We need the visible front panel of the middle drawer in a robot's conical cabinet. It continues the cone: 228.5 mm outer radius at 506 mm above the floor, shrinking by 0.016 mm for each millimetre of height.

The panels below and above end at 505.15 and begin at 722.85 mm. The side covers begin 141.6 mm from the middle. The drawer moves straight forwards, and the gaps should look even and never rub.

Behind the panel, two plastic ribs 170 mm wide and 8 mm thick are bonded on, centred at 564 and 622 mm height; the drawer box is screwed to them. A guest may lean on the panel's top edge with 100 N. It is painted to match its neighbours. 300 a year.

A curved panel of 280 x 214 mm at 300 a year suits vacuum forming: one cheap tool, and the ABS bonds to the ribs and takes paint. The sheet starts at 3.5 mm and ends near 3 mm.

I form it over a male tool, so the inner face is the accurate one, and that is where the ribs sit. The panel is about 48 mm deep from its middle to its side edges and opens steadily towards the tool, so it lifts off without a slide.

It is trimmed 1.7 mm short of every neighbour, which gives the same gap all round and some room for slack in the slides. The surface has no holes, as everything is held from behind. Pressed straight down, a guest's 100 N goes into the two bonds as shear: about 2 × 174 × 8 = 2,800 mm², so 0.04 MPa. Pushed outwards, it levers on them: the top edge is 157 mm above the lower rib's middle and the ribs are 58 mm apart, so the upper bond is pulled with 100 × 157 / 58 = 270 N, or 0.19 MPa over its 1,400 mm². A sound bond on ABS holds several MPa, so it carries both. The curve keeps the free upper part stiff without a lip.

The model, in build123d:

```python
"""Middle front."""

import functools
import math
from build123d import *

REAR = (1, 0, 0)
LEFT = (0, -1, 0)
SIDES = (-1, 1)
WALL = 3  # plastic covers
SKIN_GAP = 1.5
TRIM = 0.1
RIM_Z = 240
RIM_R = 252
CONE_R, CONE_Z, TAPER = 232, 290, 0.016
FLARE_R, FLARE_Z = 60, 296
FLAT_Y, SCOOP_R, SCOOP_Z, FLAT_EDGE = 173, 90, 362, 16
LEDGE_FRONT, LEDGE_SLOPE, RIDGE_X, RIDGE_R = (-222, 899), 17.5, -136, 30
LEDGE_REAR = ((10, 831), (260, 722))  # the top edge falls along an arc through these
LEDGE_EDGE = 6
FRONT_Y = 140
SPLIT_Y = FRONT_Y + SKIN_GAP  # the skins part in line with the drawers' edges
DRAWER_PITCH = 216
SEAMS = (CONE_Z, CONE_Z + DRAWER_PITCH, CONE_Z + 2 * DRAWER_PITCH, 867)
HOOD_FRONT = -146


def tan(angle):
    return math.tan(math.radians(angle))


def cone_r(z):
    return CONE_R - (z - CONE_Z) * TAPER


def block(x, y, z, mode=Mode.ADD):
    """A box between two values on each axis."""
    with Locations((min(x), min(y), min(z))):
        Box(*(abs(b - a) for a, b in (x, y, z)), align=Align.MIN, mode=mode)


@functools.cache
def cabinet(w=0, draft=0):
    """The cabinet as a solid, w inside its skin. With draft, its top falls toward the left side."""
    low, high = RIM_Z - 30, SEAMS[3] + 90
    flare = Vector(cone_r(FLARE_Z) + FLARE_R, FLARE_Z)
    root, mid, foot = (flare + Vector(-FLARE_R - w, 0).rotate(Axis.Z, a) for a in (-math.degrees(TAPER), 25, 55))
    ridge = (RIDGE_X, LEDGE_FRONT[1] + (RIDGE_X - LEDGE_FRONT[0]) * tan(LEDGE_SLOPE))
    nose = (LEDGE_FRONT[0] - 50, LEDGE_FRONT[1] - 50 * tan(LEDGE_SLOPE))
    with BuildPart() as body:
        with BuildSketch(Plane.XZ):
            with BuildLine():
                ThreePointArc(root, mid, foot)
                Polyline(foot, (foot.X, low), (0, low), (0, high), (cone_r(high) - w, high), root)
            make_face()
        revolve(axis=Axis.Z)
        with BuildSketch(Plane.YZ):
            with Locations(*((s * (FLAT_Y + SCOOP_R), high) for s in SIDES)):
                SlotCenterToCenter(2 * (high - SCOOP_Z), 2 * (SCOOP_R + w), rotation=90)
        extrude(amount=2 * RIM_R, both=True, mode=Mode.SUBTRACT)
        fillet(body.edges().filter_by(GeomType.BSPLINE), FLAT_EDGE - w)
        way = Vector(0, 1, tan(draft))
        with BuildSketch(Plane(Vector(0, -SPLIT_Y, 0) - way * 150, x_dir=REAR, z_dir=LEFT)) as side:
            with BuildLine():
                Polyline(LEDGE_REAR[1], (LEDGE_REAR[1][0] + 20, low - 20), (nose[0], low - 20), nose, ridge)
                ThreePointArc(ridge, *LEDGE_REAR)
            make_face()
            fillet(side.vertices().sort_by(Axis.Y)[-1], RIDGE_R)
            if w:
                offset(amount=-w, kind=Kind.INTERSECTION)
        extrude(amount=600, dir=way, mode=Mode.INTERSECT)
        top = body.faces().filter_by(lambda f: f.center().Z > LEDGE_REAR[1][1] and f.normal_at().Z > 0.7)
        fillet([e for e in top.edges() if sum(e in f.edges() for f in top) == 1], LEDGE_EDGE - w)
    return body.part


def skin(x, y, z, draft=0):
    """The part of the cabinet's skin that lies in a box."""
    with BuildPart() as part:
        add(cabinet(0, draft))
        block(x, (y[0] + TRIM, y[1] - TRIM), (z[0] + TRIM, z[1] - TRIM), Mode.INTERSECT)
        add(cabinet(WALL, draft), mode=Mode.SUBTRACT)
    return part.part


k = 1

result = skin((-300, HOOD_FRONT), (-FRONT_Y, FRONT_Y), (SEAMS[k] + SKIN_GAP / 2, SEAMS[k + 1] - SKIN_GAP / 2))
```
